Each wound tooth of a servo motor's stator needs an insulating cap on both ends of its steel stack, the same cap at either end. Taken from the motor's axis, the tooth runs from 20.5 to 27.2 mm and is 5.5 mm wide, with an 8.4 mm shoe inside and a yoke outside; a 1.6 mm hole lies at 28.8 mm. Slot liners 0.2 mm thick must lap 2.5 mm past the stack for creepage. The cap guides 50 turns of 0.56 mm wire, built up to 4 mm thick, and at the motor's rear end it also holds two knurled 1 mm terminal pins at 29 mm, 7.5 degrees either side of the tooth. A circuit board rests on the rear caps 8.3 mm above the stack. A metal bore surrounds the caps: 61 mm at the front ones, and 62 mm at the rear ones, where a 0.18 mm insulating strip lines it beside the live pins. Hot spots reach about 150 °C, and the pins are soldered. That makes 480,000 caps a year.

Solder heat at the pins and a 150 °C winding rule out common nylons, so the cap is moulded in PPS with 40% glass.

A saddle as wide as the tooth carries the wire over the stack's end. It is 3.5 mm high: 2.5 mm for the liner's lap and 1 mm for the rounded edge that the wire bends over. It is cored from below to keep its walls near 1.2 mm. Two cheeks, 1.2 mm thick, hold the coil on shoe and yoke side. The winding ends about 7.5 mm above the stack, so cheeks of 8.3 mm protect it and give the board its seat.

Two 2.6 mm bosses take the pins in 0.9 mm holes 3 mm deep, which the knurls cut into, and a notch leads each wire end to its pin. A tapered peg sets the cap's place but not its angle, so a fixture must hold the saddle in line with the tooth while the cap is glued to the stack. The yoke plate ends at 60.6 mm across, 0.2 mm clear of the 61 mm bore. The mould parts on the face that lies on the stack.

CAD program (build123d, mm):

```python
"""Tooth insulator. The end cap of one tooth; z = 0 lies on the stack. Saddle and cheeks carry the slot's faces on, under the ends of the liners."""

import math
from build123d import *

DRAFT = 1  # degrees, on core, cheeks and bosses
TOOTH_W, SHOE_W, SHOE_BACK, YOKE_FACE = 5.5, 8.4, 20.5, 27.2
PEG_SPOT, PEG_HOLE = 28.8, 1.6
LINER_T, LINER_LAP = 0.2, 2.5  # the liner laps over each end cap: the creepage path for a 230 V drive, IEC 61800-5-1
CAP_T, CAP_W, CAP_H, CAP_EDGE, CAP_OD = 1.2, 12.8, 8.3, 1, 60.6
SADDLE_H = LINER_LAP + CAP_EDGE
PIN_D = 1
PIN_PRESS = 0.1
PIN_DEPTH = 3
PIN_CIRCLE = 58
PIN_ANGLE = 7.5
PIN_BOSS_D = 2.6
PIN_BOSS_H = 6.5
WIRE_D = 0.56


def polar(r, degrees):
    return r * math.cos(math.radians(degrees)), r * math.sin(math.radians(degrees))


UP = (Align.CENTER, Align.CENTER, Align.MIN)
DOWN = (Align.CENTER, Align.CENTER, Align.MAX)


def slope(length, degrees=DRAFT):
    return length * math.tan(math.radians(degrees))


def outline(points, plane=Plane.XY):
    """A closed polygon as a sketch; a third number rounds that corner."""
    with BuildSketch() as sketch:
        with BuildLine():
            Polyline(*[p[:2] for p in points], close=True)
        make_face()
        for x, y, radius in (p for p in points if len(p) == 3):
            fillet(sketch.vertices().sort_by_distance((x, y, 0))[0], radius)
    return plane * sketch.sketch


PIN_SPOTS = [polar(PIN_CIRCLE / 2, a) for a in (-PIN_ANGLE, PIN_ANGLE)]  # start and finish of the coil

span = YOKE_FACE - SHOE_BACK
with BuildPart() as cap:
    with BuildSketch(Plane.YZ.offset(SHOE_BACK - CAP_T / 2)) as saddle:
        Rectangle(TOOTH_W, SADDLE_H, align=(Align.CENTER, Align.MIN))
        fillet(saddle.vertices().group_by(Axis.Y)[-1], CAP_EDGE - LINER_T)
    extrude(amount=span + CAP_T)
    with BuildSketch(), Locations((SHOE_BACK + span / 2, 0)):
        RectangleRounded(span - CAP_T / 2, TOOTH_W - 2 * CAP_T, CAP_T / 2)
    extrude(amount=SADDLE_H - CAP_T, taper=DRAFT, mode=Mode.SUBTRACT)  # cored from below
    with BuildSketch():  # the plate on the yoke; it stops short of the dovetails that join the yoke to the neighbouring teeth
        add(outline([(YOKE_FACE, -CAP_W / 2), (CAP_OD, -CAP_W / 2), (CAP_OD, CAP_W / 2), (YOKE_FACE, CAP_W / 2)]))
        Circle(CAP_OD / 2, mode=Mode.INTERSECT)
    extrude(amount=CAP_T)
    with BuildSketch():  # the two cheeks that hold the coil
        with Locations((SHOE_BACK - CAP_T / 2, 0)):
            Rectangle(CAP_T, SHOE_W)
        with Locations((YOKE_FACE + CAP_T / 2, 0)):
            Rectangle(CAP_T, CAP_W - CAP_T / 2)
    extrude(amount=CAP_H, taper=DRAFT)
    with Locations(*PIN_SPOTS):  # terminal pockets, and a notch that leads each wire end to its pin
        Cone(PIN_BOSS_D / 2, PIN_BOSS_D / 2 - slope(PIN_BOSS_H), PIN_BOSS_H, align=UP)
        with Locations((0, 0, PIN_BOSS_H)):
            Cylinder((PIN_D - PIN_PRESS) / 2, PIN_DEPTH, align=DOWN, mode=Mode.SUBTRACT)
            with Locations((-PIN_BOSS_D / 2, 0)):
                Box(PIN_BOSS_D, PIN_D + 2 * WIRE_D + 0.3, CAP_H, align=UP, mode=Mode.SUBTRACT)
    with Locations((PEG_SPOT, 0)):
        Cone(PEG_HOLE / 2 - 0.1, PEG_HOLE / 2 - 0.05, 1.5, align=DOWN)

result = cap.part
```
